All the torque of a robot's shoulder passes through this piece, which must measure it on two separate channels of strain gauges. Datum: its face on the gear's output ring; distances run toward the driven arm.

- Output ring: 135 mm outside, twelve M6 on 122 mm. The gear's fast parts turn 0.5 mm behind the datum, in grease.
- Driven arm: 86 mm H7 pilot from +21 to +24 mm, twelve M8 on 70 mm, a 5 mm pin between two of them and, on the same circle 90° to each side of the pin, a 3.4 mm hole for grease. Its pocket leaves 144 mm across, up to +21 mm.
- Cable guide tube, from the gear's side: 30 mm outside, with a collar threaded M32 × 0.75 from +0.8 to +8.9 mm and a 1.5 mm O-ring against the collar's end; the tube ends at +17 mm. Cables need 27 mm beyond it.

Torque is 380 N m steady, 841 at the gear's peak; tilt is about 80 N m. Grease must be refilled from the arm's side, and must not reach the gauges.

It should bend under torque and stay stiff under tilt. So twelve spokes, 3 mm thick and 13.2 mm deep, join a rim to a hub across an 11 mm slot at 49 mm radius.

At 841 N m each spoke takes 1,430 N. Bent as a beam held at both ends, 1,430 × 5.5 / 19.8 mm³ = 397 MPa. Tilt of 80 N m adds only about 17 MPa. 42CrMo4, hardened to 34 HRC after milling, yields at about 900 MPa and stays elastic. Root radii of 2.2 mm soften the corners.

The blank is turned. The rim reaches 2 mm over the output ring and centres on it. The hub's 86 mm pilot is ground to h6, and a reamed hole takes the pin.

Hub threads are blind, so grease can't follow the screws. Two small ports through the hub, threaded for plugs, let grease in and air out. The windows are open for milling and are closed later with soft potting. A groove in the hub's end leads the gauges' wires to the bore.

The part in FreeCAD (millimetres):

```python
"""Torque sensor 40, in its drive's frame: z runs toward the driven arm, and the datum, the face on the output ring, lies at z = 58. Thin, deep spokes join rim and hub: torque bends them, and they are stiff against tilt. Hardened to 34 HRC, they stay elastic in an emergency stop."""

import math
import FreeCAD as App
import Part
from FreeCAD import Vector

REGISTER = 0.015
LEAD_IN = 0.5
PITCH = {2: 0.4, 3: 0.5, 4: 0.7, 5: 0.8, 6: 1, 8: 1.25}
CLEARANCE = {3: 3.4, 4: 4.5, 5: 5.5, 6: 6.6, 8: 9, 12: 14}

# The motor end of a drive. z runs toward the output, from the seat in the casting.
tube = 30
tube_bore = 27

# The output end of a drive: hat-type strain wave set, crossed roller bearing and torque sensor
screw = 6
flange = 6
bearing = 29
spline_d = 135
spline_pcd = 122
spline = 17
disc = 14
slot = 11
spoke = 3
root = 2.2
hub_pcd = 70
hub_screw = 8
hub_count = 12
hub_pitch = 30
web = 13
lengths = (50, 40, 30, 16)  # of the screws into casting, inner ring, hub and outer ring
grease_at = 0  # degrees round the hub to the first grease port

SPIGOT = 2
PILOT = 3
BRIM = 5
GEAR_SCREWS = 12
CLAMP_RING = 3
TUBE_THREAD = (2, 0.75)  # by how much a guide tube's thread is larger than the tube, and its pitch
GREASE_PLUG = (3, 4)
GREASE_THREAD = 5.5
SPOKES = 12
SENSOR_RELIEF = 0.8
POTTING_LIP = 0.3
LEAD_GROOVE = (3, 6)
LEAD_AT = 270
HUB_DOWEL = (5, 10)
DOWEL_AT = 90
O_GROOVE = (2, 1.15)  # width, depth
PIN_DEPTH = 6

ring_z = flange + BRIM + bearing
spline_z = ring_z + 1
sensor_z = spline_z + spline
spoke_z = sensor_z + SENSOR_RELIEF
disc_z = sensor_z + disc
out_z = disc_z + screw + 1 + PILOT
tube_z = out_z - LEAD_GROOVE[1] - 1
relief_z = (spoke_z + tube_z) / 2
hub_thread = lengths[2] - CLAMP_RING - web + 2 * PITCH[hub_screw]
hub = hub_pcd + 2 * hub_screw
slot_r = (hub + 1 + slot) / 2


def polar(radius, angle):
    return radius * math.cos(math.radians(angle)), radius * math.sin(math.radians(angle))


def circle_of(pcd, count, start=None):
    """A bolt circle; without a start, it straddles the x axis."""
    return [polar(pcd / 2, (180 / count if start is None else start) + 360 * k / count) for k in range(count)]


def spline_spots():
    return circle_of(spline_pcd, GEAR_SCREWS)


def hub_spots():
    """Two rows, with the dowel and the lead's groove between them."""
    row = hub_count // 2
    return [polar(hub_pcd / 2, side + hub_pitch * (k - (row - 1) / 2)) for side in (0, 180) for k in range(row)]


def dowel_spot():
    return polar(hub_pcd / 2, DOWEL_AT)


def grease_spots():
    """Grease goes in at one port and comes out at the other; key and nozzle reach them through the link's web."""
    return circle_of(hub_pcd, 2, grease_at)


def half_section(profile):
    """A closed (r, z) outline. A third number chamfers that corner."""
    corners = [Vector(corner[0], 0, corner[1]) for corner in profile]
    points = []
    for k, corner in enumerate(profile):
        p = corners[k]
        if len(corner) == 3:
            for other in (corners[k - 1], corners[(k + 1) % len(corners)]):
                points.append(p + (other - p).normalize() * corner[2])
        else:
            points.append(p)
    return Part.Face(Part.makePolygon(points + [points[0]]))


def turned(profile):
    return half_section(profile).revolve(Vector(0, 0, 0), Vector(0, 0, 1), 360)


def drill(z, spots, d, depth):
    return [Part.makeCylinder(d / 2, depth, Vector(x, y, z - depth)) for x, y in spots]


def tap(z, spots, d, depth):
    """Blind threads, drilled two pitches deeper."""
    return drill(z, spots, d, depth) + drill(z, spots, d - PITCH[d], depth + 2 * PITCH[d])


def ream(z, spots, d, depth):
    """Blind holes for pins, drilled a little deeper."""
    return drill(z, spots, d, depth) + drill(z, spots, d - 0.2, depth + 1)


def sensor_profile():
    """The guide tube is screwed in from the gear's side, through an O-ring into a pilot, and against a shoulder."""
    r, outside, rim = (hub - REGISTER) / 2, spline_d / 2 + 2.5, slot_r + slot / 2 + POTTING_LIP
    thread, seat = (tube + TUBE_THREAD[0]) / 2, tube / 2
    width, depth = O_GROOVE
    return [(tube_bore / 2, out_z, LEAD_IN), (r, out_z, LEAD_IN), (r, disc_z), (outside, disc_z, LEAD_IN), (outside, sensor_z - SPIGOT),
            (spline_d / 2, sensor_z - SPIGOT, 0.3), (spline_d / 2, sensor_z), (rim, sensor_z), (rim, spoke_z), (thread, spoke_z),
            (thread, relief_z), (seat + depth, relief_z), (seat + depth, relief_z + width), (seat, relief_z + width),
            (seat, tube_z), (tube_bore / 2, tube_z)]


def sensor_windows():
    inner, outer, pitch = slot_r - slot / 2, slot_r + slot / 2, 360 / SPOKES
    a = math.degrees(math.asin(spoke / 2 / inner))
    b = math.degrees(math.asin(spoke / 2 / outer))

    def point(radius, angle):
        return Vector(*polar(radius, angle), sensor_z)

    outline = Part.Wire([
        Part.LineSegment(point(inner, a), point(outer, b)).toShape(),
        Part.Arc(point(outer, b), point(outer, pitch / 2), point(outer, pitch - b)).toShape(),
        Part.LineSegment(point(outer, pitch - b), point(inner, pitch - a)).toShape(),
        Part.Arc(point(inner, pitch - a), point(inner, pitch / 2), point(inner, a)).toShape(),
    ])
    window = Part.Face(outline).extrude(Vector(0, 0, disc))
    window = window.makeFillet(root, [e for e in window.Edges if e.BoundBox.ZLength > disc / 2])
    return [window.rotated(Vector(0, 0, 0), Vector(0, 0, 1), k * pitch) for k in range(SPOKES)]


sensor = turned(sensor_profile())
sensor = sensor.cut(sensor_windows())
lead = Part.makeBox(hub, LEAD_GROOVE[0], LEAD_GROOVE[1], Vector(0, -LEAD_GROOVE[0] / 2, out_z - LEAD_GROOVE[1]))
sensor = sensor.cut(lead.rotated(Vector(0, 0, 0), Vector(0, 0, 1), LEAD_AT))
sensor = sensor.cut(drill(disc_z, spline_spots(), CLEARANCE[screw], disc))
sensor = sensor.cut(tap(out_z, hub_spots(), hub_screw, hub_thread))
sensor = sensor.cut(ream(out_z, [dowel_spot()], HUB_DOWEL[0], PIN_DEPTH))
sensor = sensor.cut(drill(out_z, grease_spots(), GREASE_PLUG[0], GREASE_THREAD))
sensor = sensor.cut(drill(out_z, grease_spots(), GREASE_PLUG[0] - PITCH[GREASE_PLUG[0]], out_z - spoke_z))

result = sensor.removeSplitter()
Part.show(result)
```
